A linear motor's track is laid in segments that repeat every 336 mm, and this plate carries one segment's 28 magnets and closes their magnetic circuit; 2,200 are needed a year for a dry indoor hall. Measured from the segment's middle, the aluminium seat below is 97 wide, with M5 threads at x ±41 every 48 mm from y −144 to 144, and two 4 mm dowels standing 4 up at x 41, y ±120. The magnets, 70 × 10 × 4 and about 1.05 T at the face, lie across the track at 12 mm pitch within 0.1, bonded with their undersides 4.3 above the seat; a passing coil unit 176 long lifts them with up to 3.6 kN and pushes along the track with 900 N.

The plate has to carry flux, so it is mild steel. Half a magnet's width returns through the 4.3 mm under it: 1.05 × 5/4.3 = 1.2 T, short of saturation.

I start from 5 mm sheet, laser-cut to 96 × 335.2, which leaves 0.8 between segments. The dowel holes are reamed in a jig, and 28 seats 0.7 deep are then milled from them, so the pole pitch doesn't depend on the laser or on hand placing. Each seat is 10.2 wide, which holds the pitch. Its 4.5 corner radii catch the magnet's square corners and centre it lengthwise.

The fourteen 5.5 holes fall between seats. One dowel hole is 4.05 and locates; the other is 4.4 and takes up the pitch error. With both on one side, no segment can go in reversed and break the north-south order. Black zinc keeps rust off and gives the glue a dry surface.

The part in FreeCAD (millimetres):

```python
"""Magnet plate."""

import FreeCAD as App
import Part
from FreeCAD import Vector

CLEAR = {2: 2.4, 3: 3.4, 4: 4.5, 5: 5.5, 6: 6.6}
LEAD_IN = 0.3
DOWEL_SLIP = 4.05
DOWEL_FREE = 4.4
POLE_PITCH = 12
SEGMENT_POLES = 28
SEGMENT_GAP = 0.8
SEGMENT_L = POLE_PITCH * SEGMENT_POLES
TRACK_W, TRACK_T = 96, 5
TRACK_SCREW_X, TRACK_SCREW_PITCH = 41, 48
TRACK_DOWEL_Y = 120  # both dowels on one side, so that no segment goes in reversed
MAGNET_SEAT, MAGNET_SEAT_R, MAGNET_SUNK = (77.5, 10.2), 4.5, 0.7  # its flanks hold the pole pitch within 0.1, its round corners centre the magnet
BOTH = (-1, 1)


def row(pitch, count):
    """Evenly spaced places about zero."""
    return [(k - (count - 1) / 2) * pitch for k in range(count)]


def pairs(x, ys):
    """Places at both sides of the middle."""
    return [(s * x, y) for s in BOTH for y in ys]


SEGMENT_SCREWS = pairs(TRACK_SCREW_X, row(TRACK_SCREW_PITCH, SEGMENT_L // TRACK_SCREW_PITCH))
SEGMENT_DOWELS = [(TRACK_SCREW_X, s * TRACK_DOWEL_Y) for s in BOTH]


def rounded_box(length, width, height, radius, z=0):
    """Box about the z axis with rounded upright edges."""
    box = Part.makeBox(length, width, height, Vector(-length / 2, -width / 2, z))
    upright = [e for e in box.Edges if e.BoundBox.ZLength > height / 2]
    return box.makeFillet(radius, upright)


plate = rounded_box(TRACK_W, SEGMENT_L - SEGMENT_GAP, TRACK_T, 1)

seat = rounded_box(*MAGNET_SEAT, MAGNET_SUNK, MAGNET_SEAT_R, TRACK_T - MAGNET_SUNK)
plate = plate.cut([seat.translated(Vector(0, y, 0)) for y in row(POLE_PITCH, SEGMENT_POLES)])

plate = plate.cut([Part.makeCylinder(CLEAR[5] / 2, TRACK_T, Vector(x, y, 0)) for x, y in SEGMENT_SCREWS])

for (x, y), d in zip(SEGMENT_DOWELS, (DOWEL_SLIP, DOWEL_FREE)):
    plate = plate.cut(Part.makeCylinder(d / 2, TRACK_T, Vector(x, y, 0)))
    plate = plate.cut(Part.makeCone(d / 2 + LEAD_IN, d / 2, LEAD_IN, Vector(x, y, 0)))

result = plate
Part.show(result)
```
